In a hollow robot joint four leads, up to 3.2 mm thick, rise out of a 15 mm cable tube and bend over toward terminals on a fixed circuit board, while the tube turns by ±175° and twists them. Something must keep them centred and off the encoder ring that turns with the tube, 34 mm across, whose top is 5 mm above the board. Three M3 screws hold the board on a 56 circle, and those at 30° and 270° are free to hold more; terminals stand on a 53 circle at 0° and −35°, and 400 joints are built a year.

The leads need a smooth, fixed eye right above a turning ring. The guide is a small ring with a 13 mm eye, 22 mm outside and 2.4 mm thick. Its underside is 5.8 mm above the board, which leaves 0.8 mm over the encoder. The eye is 2 mm narrower than the tube, so the leads stay off the tube's turning edge. Its upper edge is rounded by 1.5 mm where they bend over, and its lower edge by 0.8.

Two arms, 5 mm wide, run out at 30° and 270°, past the terminals. They end in 6.4 mm posts that stand on the board and let longer M3 screws pass, so no extra holes are needed.

PA12 is tough and insulates. Printed from powder, the guide needs neither supports nor a mould, which 400 such small pieces a year would hardly repay. But it comes out of the powder grainy, and would chafe the leads, which rub on the eye as they twist in the tube below it, so it must be vapour-smoothed before it is fitted.

The part in build123d (millimetres):

```python
"""Lead guide 25."""

import math
from dataclasses import dataclass
from functools import cache
from build123d import *

CLEAR = {3: 3.4, 4: 4.5, 5: 5.5, 6: 6.6, 8: 9, 10: 11}


@dataclass(frozen=True)
class Joint:
    """One size of arm joint. z runs along its axis from the face of the link that it turns, x toward its own link."""
    size: int  # of the strain wave gear
    d: float  # outside
    side: float  # where the link leaves it
    long: float  # to the top of the cap
    cap: float  # the cap's height
    ring_d: float  # output bearing and circular spline
    ring_pcd: float
    ring_screw: int
    cup_d: float  # flexspline
    cup_pcd: float
    cup_screw: int
    bore: float
    inner_top: float  # heights: inner ring, outer ring, bulkhead, circular spline
    outer_top: float
    spline_z: float
    case_z: float
    flange: float  # thickness of the case's floor under its screws
    stator_d: float
    stator_z: tuple
    rotor_d: tuple  # bore and outside
    bearing: tuple  # bore, outside, width, and the inner ring's outside
    shaft_bore: float
    tube: tuple
    brake: tuple  # outside, pillar circle, height
    board: tuple  # outside and hole
    encoder_d: float  # both encoder rings
    pole: float  # width of a pole on their outer track
    terminal_pcd: float
    minus: tuple  # the minus terminal's angle on that circle, and its own turn

    wall = 4.5
    ring_holes = property(lambda j: polar(j.ring_pcd, 12 if j.size > 14 else 6))
    cup_holes = property(lambda j: polar(j.cup_pcd, 8 if j.size > 14 else 6))
    case_d = property(lambda j: j.stator_d + 12)
    shield_pcd = property(lambda j: j.stator_d + 6)
    cap_pcd = property(lambda j: j.stator_d + 4)
    shield_z = property(lambda j: j.stator_z[1] + 2)
    case_top = property(lambda j: j.shield_z + 2)
    brake_z = property(lambda j: j.shield_z + j.bearing[2] + 2)
    brake_top = property(lambda j: j.brake_z + j.brake[2])
    board_z = property(lambda j: j.brake_top + PILLAR)
    rim = property(lambda j: j.long - j.cap)
    hub_d = property(lambda j: j.bearing[0] - 1)
    hub_top = property(lambda j: j.case_z + 2.2)  # the shaft's step lies just inside the front bearing, so that the wave generator lands on the ring
    flats = property(lambda j: j.hub_d - 1)  # across the two that drive the wave generator and the brake disc
    shaft_flats = property(lambda j: j.flats - FLAT_PLAY)
    ring_seat = property(lambda j: j.flats - 0.2)  # the shaft's round end, for the motor's encoder ring
    dowel = property(lambda j: (j.cup_screw - 1, 4 * j.cup_screw + 4))  # two of them back the screws that pass the gear's torque to the link
    dowel_holes = property(lambda j: polar(j.cup_pcd, (0, 180)))
    track = property(lambda j: 2 * POLE_PAIRS * j.pole / math.pi - TRACK_PITCH)  # the circle of the encoder chips, midway between a ring's two tracks
    terminals = property(lambda j: polar(j.terminal_pcd, (0, j.minus[0])))
    terminal_places = property(lambda j: [Pos(*at) * Rot(0, 0, turn) for at, turn in zip(j.terminals, (0, j.minus[1]))])
    bus_sockets = property(lambda j: polar(j.board[0] - 12, BUS_ANGLES))
    board_top = property(lambda j: j.board_z + BOARD)
    stator_screws = property(lambda j: polar(j.stator_d - 7, STATOR_ANGLES))
    eye = property(lambda j: {25: 13, 20: 10, 14: 7}[j.size])  # the bore in which the leads are held at both ends of the cable tube
    phase_d = property(lambda j: 2.1 if j.size > 14 else 1.3)  # the motor's leads: 1.5 and 0.35 mm2
    motor_plug = property(lambda j: (5.2, 13.5, 16) if j.size > 14 else (4, 9, 12))
    lead_r = property(lambda j: j.board[0] / 2 + 1.5)  # they rise outside brake and board
    notch = property(lambda j: (j.lead_r - 4, 12 if j.size > 14 else 9))  # where the shield's notch for them begins, and its width


J25 = Joint(25, 116, 69, 141, 12, 85, 75, 4, 62, 42, 6, 28, 16, 26, 36, 46, 5, 85, (57, 85), (34, 52), (25, 37, 7, 28.8), 20, (18, 15), (64, 56, 14), (66, 20), 34, 1.5, 53, (-35, 0))
PILLAR = 6
BOARD = 1.6
FLAT_PLAY = 0.16  # the round hubs centre wave generator and brake disc, and the flats only turn them
STATOR_ANGLES, GUIDE_ANGLES = (0, 120, 240), (30, 270)
GUIDE_Z = 5.8
GUIDE_THICK = 2.4
BUS_ANGLES = (58, 84)
POLE_PAIRS, TRACK_PITCH = 32, 3.6  # nonius rings for iC-MU chips: the inner track has one pair less


def level(z):
    return Plane.XY.offset(z)


def polar(pcd, angles, at=(0, 0)):
    """Points on a pitch circle; a number of holes starts half a step from +x."""
    angles = [360 * (k + 0.5) / angles for k in range(angles)] if isinstance(angles, int) else angles
    return [(at[0] + pcd / 2 * math.cos(math.radians(a)), at[1] + pcd / 2 * math.sin(math.radians(a))) for a in angles]


def corners(u0, u1, v0, v1, r=0):
    return [(u0, v0, r), (u1, v0, r), (u1, v1, r), (u0, v1, r)]


def outline(points):
    """A face through points (u, v) or (u, v, corner radius)."""
    with BuildSketch() as sketch:
        Polygon(*[p[:2] for p in points], align=None)
        for u, v, r in (p for p in points if len(p) > 2 and p[2]):
            fillet(sketch.vertices().sort_by_distance((u, v, 0))[0], r)
    return sketch.sketch


def prism(plane, points, depth, mode=Mode.ADD):
    extrude(plane * outline(points), depth, dir=plane.z_dir, mode=mode)


def rounds(plane, points, d, depth, mode=Mode.ADD):
    """Cylinders that stand on a plane; a negative depth goes behind it."""
    with Locations(*[plane * Pos(u, v, depth / 2) for u, v in points]):
        Cylinder(d / 2, abs(depth), mode=mode)


def holes(plane, points, d, depth):
    rounds(plane, points, d, depth, Mode.SUBTRACT)


def turned(points, plane=Plane.XY, mode=Mode.ADD):
    """A solid of revolution about the plane's normal, from points (diameter, height), (diameter, height, chamfer) or (diameter, height, 0, radius)."""
    spots, ring = [Vector(p[0] / 2, p[1]) for p in points], []
    for k, p in enumerate(points):
        ways = [(spots[(k + step) % len(spots)] - spots[k]).normalized() for step in (-1, 1)]
        ring += [(spot.X, spot.Y, *p[3:]) for spot in ([spots[k] + way * p[2] for way in ways] if len(p) == 3 else [spots[k]])]
    revolve(plane * (Plane.XZ * outline(ring)), Axis(plane.origin, plane.z_dir), mode=mode)


@cache
def make_lead_guide(j):
    """Stands still on two of the board's screws, 0.8 over the turning encoder ring. The leads bend over its round eye and twist in the tube below it."""
    top = GUIDE_Z + GUIDE_THICK
    with BuildPart() as guide:
        turned([(j.eye, GUIDE_Z, 0, 0.8), (j.eye + 9, GUIDE_Z), (j.eye + 9, top, 0, 1.5), (j.eye, top, 0, 1.5)])
        for angle in GUIDE_ANGLES:
            prism(Plane(Pos(0, 0, GUIDE_Z) * Rot(0, 0, angle)), corners(j.eye / 2 + 2, j.brake[1] / 2, -2.5, 2.5), GUIDE_THICK)
        rounds(level(0), polar(j.brake[1], GUIDE_ANGLES), 6.4, top)
        holes(level(0), polar(j.brake[1], GUIDE_ANGLES), CLEAR[3], top)
    return guide.part


result = make_lead_guide(J25)
```
